- Links the shoulder and elbow of a painting robot. Its weight loads the shoulder motor, so keep it light.
- Datum: the shoulder axis at its reducer's output face. The turret's face stands 50 mm behind it, and the elbow housing's 55 mm.
- Shoulder output: 290 mm diameter, 12 M16 bolts on 240 mm, each drawn to 110 kN over a 40 mm washer; a 10 mm pin at 120 mm radius. Peak 8800 N m.
- Elbow axis: parallel, 1400 mm away. Output face 45 mm behind the datum, 190 mm diameter, 12 M12 bolts on 140 mm; a 10 mm pin at 70 mm radius. Peak 2964 N m.
- A 22 mm cable bundle comes through both axes and runs between them. It must be reachable. So must an M5 earth screw inside the arm.
- The paint conduit runs along the rear edge. Its clip and its guide take two M6 screws each, 140 and 1190 mm along that edge from the shoulder axis, 65 and 95 mm in front of the datum.
- Each reducer has an M10 grease plug in its output face, 56 mm off its axis, which must come out through the arm's hub.
- The turret and the elbow housing each carry a zero mark.
- Shoulder stop buffers wait at 254 mm radius, 34 mm behind the datum. The elbow's stop tooth sweeps 160 to 195 mm radius.
- Purged inside, IP65.
- The mill takes 2 m. 100 a year.

Light and stiff means a closed box, so the arm is one cored sand casting in aluminium A356. It is 1767 mm long and fits the mill.

The box is 108 mm deep and tapers from 230 mm radius at the shoulder to 137 at the elbow, as the bending moment falls. Walls are about 12 mm, with five cross ribs. The front is a 9 mm deck with five windows, which reach the hub bolts, the cable clips and the earth screw. A flat cover goes over it. Its sealing cord lies in a groove 5 mm wide and 3.1 deep, inside the line of cover screws, so no screw hole can leak.

The hubs are 30 and 40 mm thick under the washers. At the shoulder, friction carries 12 × 110 kN × 0.14 × 0.12 m = 22 kN m, 2.5 times the peak. The pin only keeps the zero position.

A lug at each end meets the stops; the elbow's carries its own buffers.

The part in FreeCAD (millimetres):

```python
"""Lower arm. The origin lies on the shoulder axis, 235 mm behind the datum; x runs to the elbow axis, z toward the cover."""

import math
import FreeCAD as App
import Part
from FreeCAD import Vector

ARM_LENGTH = 1400
FLIP = App.Placement(Vector(0, 0, 0), App.Rotation(Vector(1, 0, 0), 180))
DRAFT = 1  # sand castings
STOCK = 3  # machining stock on castings
PILOT_PLAY = 0.16
PITCH = {3: 0.5, 4: 0.7, 5: 0.8, 6: 1, 8: 1.25, 10: 1.5, 12: 1.75, 16: 2}
CLEARANCE = {3: 3.4, 4: 4.5, 5: 5.5, 6: 6.6, 8: 9, 10: 11, 12: 13.5, 16: 17.5}


def tan(angle):
    return math.tan(math.radians(angle))


def polar(r, angle):
    return r * math.cos(math.radians(angle)), r * math.sin(math.radians(angle))


def circle_of(count, d, start=0):
    return [polar(d / 2, start + 360 * k / count) for k in range(count)]


def grid(xs, ys):
    return [(x, y) for x in xs for y in ys]


def pos(x, y, z=0):
    return App.Placement(Vector(x, y, z), App.Rotation())


def turn(angle):
    return App.Placement(Vector(0, 0, 0), App.Rotation(Vector(0, 0, 1), angle))


def facing(origin, way):
    """The place at origin whose z looks along way."""
    return App.Placement(Vector(*origin), App.Rotation(Vector(0, 0, 1), Vector(*way)))


def outline(*corners):
    """A face through corners (u, v); a third number rounds the corner."""
    points, ends = [Vector(c[0], c[1], 0) for c in corners], []
    for k, (p, corner) in enumerate(zip(points, corners)):
        if len(corner) < 3:
            ends.append((p, None, p))
            continue
        size = corner[2]
        back = (points[k - 1] - p).normalize()
        on = (points[(k + 1) % len(points)] - p).normalize()
        half = back.getAngle(on) / 2
        leg = size / math.tan(half)
        crest = p + (back + on).normalize() * (size / math.sin(half) - size)
        ends.append((p + back * leg, crest, p + on * leg))
    edges = []
    for (start, crest, end), following in zip(ends, ends[1:] + ends[:1]):
        if crest is not None:
            edges.append(Part.Arc(start, crest, end).toShape())
        edges.append(Part.LineSegment(end, following[0]).toShape())
    return Part.Face(Part.Wire(edges))


def disc(d, at, z0, z1, draft=0):
    """A round slab from z0 to z1; draft narrows it on the way."""
    height, base, way = abs(z1 - z0), Vector(at[0], at[1], z0), Vector(0, 0, z1 - z0)
    if draft:
        return Part.makeCone(d / 2, d / 2 - height * tan(draft), height, base, way)
    return Part.makeCylinder(d / 2, height, base, way)


def panel(u0, u1, v0, v1, z0, z1, draft):
    """A rectangular slab from z0 to z1; draft narrows it on the way."""
    wires = []
    for z, i in ((z0, 0), (z1, abs(z1 - z0) * tan(draft))):
        wires.append(Part.makePolygon([Vector(u0 + i, v0 + i, z), Vector(u1 - i, v0 + i, z), Vector(u1 - i, v1 - i, z),
                                       Vector(u0 + i, v1 - i, z), Vector(u0 + i, v0 + i, z)]))
    return Part.makeLoft(wires, True, True)


def tapered_slot(r0, r1, length, z):
    """Two circles, at the origin and at length along x, with their tangents."""
    angle = math.degrees(math.acos((r0 - r1) / length))
    (ax, ay), (cx, cy) = polar(r0, angle), polar(r1, -angle)
    a, b = Vector(ax, ay, z), Vector(ax, -ay, z)
    c, d = Vector(length + cx, cy, z), Vector(length + cx, -cy, z)
    return Part.Wire([Part.Arc(a, Vector(-r0, 0, z), b).toShape(), Part.LineSegment(b, c).toShape(),
                      Part.Arc(c, Vector(length + r1, 0, z), d).toShape(), Part.LineSegment(d, a).toShape()])


def turned(section, on=App.Placement()):
    """Revolves a half section (radius, z) about z."""
    upright = section.rotated(Vector(0, 0, 0), Vector(1, 0, 0), 90)
    return upright.revolve(Vector(0, 0, 0), Vector(0, 0, 1), 360).transformed(on.toMatrix())


def bore(mouth, d, depth, thread=0, through=False):
    """A hole from `mouth` down its -z, with a thread."""
    r = d / 2
    if through:
        bottom = [(r, -depth - 0.5), (0, -depth - 0.5)]
    elif thread:
        core = round(d - PITCH[d], 1) / 2
        bottom = [(r, -thread), (core, -thread), (core, -depth), (0, -depth - core * tan(31))]
    else:
        bottom = [(r, -depth), (0, -depth - r * tan(31))]
    return turned(outline((0, 0.5), (r, 0.5), *bottom), mouth)


def tapped(mouth, m, length, grip):
    """The threaded hole for a screw that holds a piece of thickness grip."""
    thread = math.ceil(length - grip + 2 * PITCH[m])
    return bore(mouth, m, math.ceil(thread + 2 * PITCH[m]), thread)


J2_STOP_R = (236, 272)
SHOULDER_R, ELBOW_R = 230, 137
ARM_BACK, ARM_RIM, ARM_COVER_THICK, ARM_WALL, ARM_DECK = 245, 353, 6, 12, 9
ARM_PARTING = ARM_RIM + 1
SKIRT_END, SKIRT_BORE = 189, 420
J2_OUTPUT, J2_OUTPUT_D = 235, 290
J3_OUTPUT, J3_OUTPUT_D, HUB_END = 190, 190, 184
ARM_TAPER = math.degrees(math.asin((SHOULDER_R - ELBOW_R) / ARM_LENGTH))
ARM_PADS = grid((1, -1), (390, 995))  # edge, and place along it
CONDUIT_PADS = [(1, 140), (1, 1190)]  # for the conduit's clip and its guide
ARM_PAD_HIGH = 3
J2_LUG_HALF, J3_LUG_HALF, J3_LUG_R = 18, 15, 190
SHOULDER_END, TOP_END = (0, 0), (ARM_LENGTH, 0)


def arm_plan(inset, z):
    return tapered_slot(SHOULDER_R - inset, ELBOW_R - inset, ARM_LENGTH, z)


def arm_slab(inset, z0, z1, draft=0):
    """A slab of the arm's plan from z0 to z1; draft narrows it on the way."""
    if draft:
        return Part.makeLoft([arm_plan(inset, z0), arm_plan(inset + abs(z1 - z0) * tan(draft), z1)], True, True)
    return Part.Face(arm_plan(inset, z0)).extrude(Vector(0, 0, z1 - z0))


def arm_edge(side, along):
    """A place on the rear (1) or front (-1) edge of the lower arm: z looks outward, y toward the cover."""
    axes = App.Rotation(Vector(-side, 0, 0), Vector(0, 0, 1), Vector(0, side, 0), "ZXY")
    return turn(-side * ARM_TAPER) * App.Placement(Vector(along, side * SHOULDER_R, 0), axes)


def lower_arm_skin():
    body = arm_slab(0, ARM_PARTING, ARM_BACK, DRAFT)
    parts = [disc(2 * SHOULDER_R - 6, SHOULDER_END, ARM_BACK, SKIRT_END - STOCK, DRAFT),
             panel(0, J2_STOP_R[1] - 2, -J2_LUG_HALF, J2_LUG_HALF, ARM_BACK, SKIRT_END - STOCK, DRAFT),
             disc(2 * ELBOW_R - 6, TOP_END, ARM_BACK, HUB_END - STOCK, DRAFT),
             panel(ARM_LENGTH - J3_LUG_R, ARM_LENGTH, -J3_LUG_HALF - STOCK, J3_LUG_HALF + STOCK, ARM_BACK, HUB_END - STOCK, DRAFT)]
    for side, along in ARM_PADS + CONDUIT_PADS:
        v0, v1 = sorted((side * (SHOULDER_R - 8), side * (SHOULDER_R + ARM_PAD_HIGH + STOCK)))
        pad = panel(along - 17, along + 17, v0, v1, ARM_PARTING, ARM_BACK + 4, DRAFT)
        parts.append(pad.rotated(Vector(0, 0, 0), Vector(0, 0, 1), -side * ARM_TAPER))
    hollow = turned(outline((0, SKIRT_END - STOCK), (SKIRT_BORE / 2 + 2, SKIRT_END - STOCK), (SKIRT_BORE / 2, ARM_BACK, 5),
                            (162, ARM_BACK, 5), (161, J2_OUTPUT - 6), (0, J2_OUTPUT - 6)))
    return body.fuse(parts).removeSplitter().cut(hollow)


LOCK_WASHER = 1.2  # thickness of DIN 127 B5
BUFFER_D = 30
BUFFER_STUD = 8
GREASE_PORT = 10  # M10 x 1
J2_HUB, J3_HUB = 30, 40
OUTLET_R = 56
RING_LUG = 1.2


def arm_cover_points():
    edges = [arm_edge(side, along).multVec(Vector(0, 0, -13)) for side, along in grid((1, -1), range(0, ARM_LENGTH + 1, 175))]
    ends = [Vector(*polar(SHOULDER_R - 13, a), 0) for a in (124, 161, 199, 236)]
    ends += [Vector(*polar(ELBOW_R - 13, a), 0) + Vector(ARM_LENGTH, 0, 0) for a in (-30, 30)]
    return [(round(p.x, 1), round(p.y, 1)) for p in edges + ends]


ARM_COVER_POINTS = arm_cover_points()
CORD_INSET = 23
CORD_GROOVE = (5, 3.1)
ARM_RIBS, ARM_RIB_TOP = range(350, 1100, 175), 296
ARM_BOSS = 26  # the cover screws' bosses hang from the rim, clear of ribs and floor
ARM_CLIPS = [(x, 22) for x in (525, 875)]
ARM_EARTH = (ARM_RIBS[2], -40)
CLIP_SEATS = [(x, y - 15) for x, y in [*ARM_CLIPS, ARM_EARTH]]
CONDUIT_PAD = arm_edge(*CONDUIT_PADS[0]) * pos(0, 300, ARM_PAD_HIGH) * turn(-98)
GUIDE_PAD = arm_edge(*CONDUIT_PADS[1]) * pos(0, 330, ARM_PAD_HIGH)
J3_BUFFER_R = J3_LUG_R - BUFFER_D / 2 - 1
J3_BUFFER = facing((ARM_LENGTH - J3_BUFFER_R, J3_LUG_HALF, HUB_END + BUFFER_D / 2), (0, 1, 0))  # on the lug's flank
ARM_WINDOWS = [(340, SHOULDER_END), (204, TOP_END), *[(110, seat) for seat in CLIP_SEATS]]  # under the cover
ZERO_DOTS = [pos(*end) * turn(angle) * facing((r - 3, 0, 222), (1, 0, 0))  # they face the zero marks
             for end, angle, r in ((SHOULDER_END, 180, SHOULDER_R), (TOP_END, 52, ELBOW_R))]


def lower_arm_pockets():
    """The machined faces, seats and windows."""
    # rim
    pockets = [arm_slab(-50, ARM_RIM, ARM_RIM + STOCK + 1)]
    # cord groove
    groove = [arm_slab(CORD_INSET + way * CORD_GROOVE[0] / 2, ARM_RIM - CORD_GROOVE[1], ARM_RIM) for way in (-1, 1)]
    pockets.append(groove[0].cut(groove[1]))
    # J2 and J3 bolt faces
    pockets.append(disc(320, SHOULDER_END, J2_OUTPUT + J2_HUB, J2_OUTPUT + J2_HUB + STOCK + 1))
    pockets.append(disc(174, TOP_END, J3_OUTPUT + J3_HUB, J3_OUTPUT + J3_HUB + STOCK + 1))
    # clip seats
    pockets += [disc(90, seat, ARM_RIB_TOP, ARM_RIB_TOP + STOCK + 1) for seat in CLIP_SEATS]
    # skirt and J2 pilot
    pockets.append(disc(620, SHOULDER_END, SKIRT_END, SKIRT_END - STOCK - 1))
    pockets.append(disc(J2_OUTPUT_D + PILOT_PLAY, SHOULDER_END, J2_OUTPUT, J2_OUTPUT - 7))
    # hub end and J3 pilot
    pockets.append(disc(520, TOP_END, HUB_END, HUB_END - STOCK - 1))
    pockets.append(disc(J3_OUTPUT_D + PILOT_PLAY, TOP_END, J3_OUTPUT, J3_OUTPUT - 7))
    # edge pads
    for side, along in ARM_PADS + CONDUIT_PADS:
        corner = Vector(along - 34, side * (SHOULDER_R + ARM_PAD_HIGH + 15) - 15, ARM_BACK + 12)
        pockets.append(Part.makeBox(68, 30, 97, corner).rotated(Vector(0, 0, 0), Vector(0, 0, 1), -side * ARM_TAPER))
    # lug flanks
    flank = outline((-28, -12, 10.5), (28, -12, 10.5), (28, 12, 10.5), (-28, 12, 10.5))
    for side in (1, -1):
        place = Vector(ARM_LENGTH - J3_BUFFER_R, side * (J3_LUG_HALF + 12), HUB_END)
        pockets.append(flank.translated(place).extrude(Vector(0, 0, BUFFER_D + 1)))
    return pockets


def lower_arm_holes():
    # hub bolts
    holes = [bore(pos(x, y, J2_OUTPUT + J2_HUB), CLEARANCE[16], J2_HUB, through=True) for x, y in circle_of(12, 240, 15)]
    holes += [bore(pos(ARM_LENGTH + x, y, J3_OUTPUT + J3_HUB), CLEARANCE[12], J3_HUB, through=True) for x, y in circle_of(12, 140, 15)]
    # hub dowels, 10 x 24, half their length in each piece
    holes.append(bore(pos(120, 0, J2_OUTPUT) * FLIP, 10, 24 / 2 + 1.5))
    holes.append(bore(pos(ARM_LENGTH + 70, 0, J3_OUTPUT) * FLIP, 10, 24 / 2 + 1.5))
    # access to the grease outlet
    holes.append(bore(pos(ARM_LENGTH, OUTLET_R, J3_OUTPUT) * FLIP, GREASE_PORT + 2, J3_HUB, through=True))
    # cover, harness clips and earth screw
    holes += [tapped(pos(x, y, ARM_RIM), 6, 20, ARM_COVER_THICK) for x, y in ARM_COVER_POINTS]
    holes += [tapped(pos(x, y, ARM_RIB_TOP), 6, 12, 2) for x, y in ARM_CLIPS]
    holes.append(tapped(pos(*ARM_EARTH, ARM_RIB_TOP), 5, 8, RING_LUG + LOCK_WASHER))
    # conduit clip and guide
    holes += [tapped(CONDUIT_PAD * pos(0, y), 6, 12, 2) for y in (-8, 8)]  # with thread lock
    holes += [tapped(GUIDE_PAD * pos(0, y), 6, 20, 10) for y in (-8, 8)]
    holes += [bore(dot, 3, 3) for dot in ZERO_DOTS]
    holes.append(bore(J3_BUFFER, BUFFER_STUD, 2 * J3_LUG_HALF, through=True))
    return holes


def lower_arm_core():
    """The inside of a closed, ribbed box; its windows reach the hub bolts, the harness clips and the earth screw."""
    top, floor, cup = ARM_RIM - ARM_DECK, ARM_BACK + ARM_WALL, J3_OUTPUT + J3_HUB + STOCK
    body = arm_slab(ARM_WALL, top, floor, 1.5)
    body = body.makeFillet(5, [e for e in body.Edges if e.CenterOfMass.z < floor + 0.1])

    bosses = [disc(15, p, top, ARM_RIM - ARM_BOSS, DRAFT) for p in ARM_COVER_POINTS]
    for x in ARM_RIBS:
        bosses.append(panel(x - 5, x + 5, -SHOULDER_R, SHOULDER_R, floor, ARM_RIB_TOP - 2, 1.5))
    for clip in [*ARM_CLIPS, ARM_EARTH]:
        bosses.append(disc(26, clip, floor, ARM_RIB_TOP + STOCK, 2))
    conduit, guide = CONDUIT_PAD.Base, GUIDE_PAD.Base
    bosses.append(disc(52, (conduit.x, conduit.y), floor, conduit.z + 14, 2))
    bosses.append(disc(48, (guide.x, guide.y), floor, top, 2))
    bosses.append(disc(300, SHOULDER_END, floor, J2_OUTPUT + J2_HUB + STOCK, 10))

    openings = [disc(155, SHOULDER_END, floor + 20, J2_OUTPUT - 30, 2),
                turned(outline((0, HUB_END - 25), (41, HUB_END - 25), (45, cup, 8), (112, cup, 6), (114, floor + 1), (0, floor + 1)), pos(*TOP_END))]
    openings += [disc(d, at, top, ARM_RIM + 45, 2) for d, at in ARM_WINDOWS]
    return body.cut(bosses).fuse(openings).removeSplitter()


skin = lower_arm_skin()
core = lower_arm_core()
pockets = lower_arm_pockets()
holes = lower_arm_holes()

casting = skin.cut(core)
casting = casting.cut(pockets)
casting = casting.cut(holes)

result = casting.removeSplitter()
Part.show(result)
```
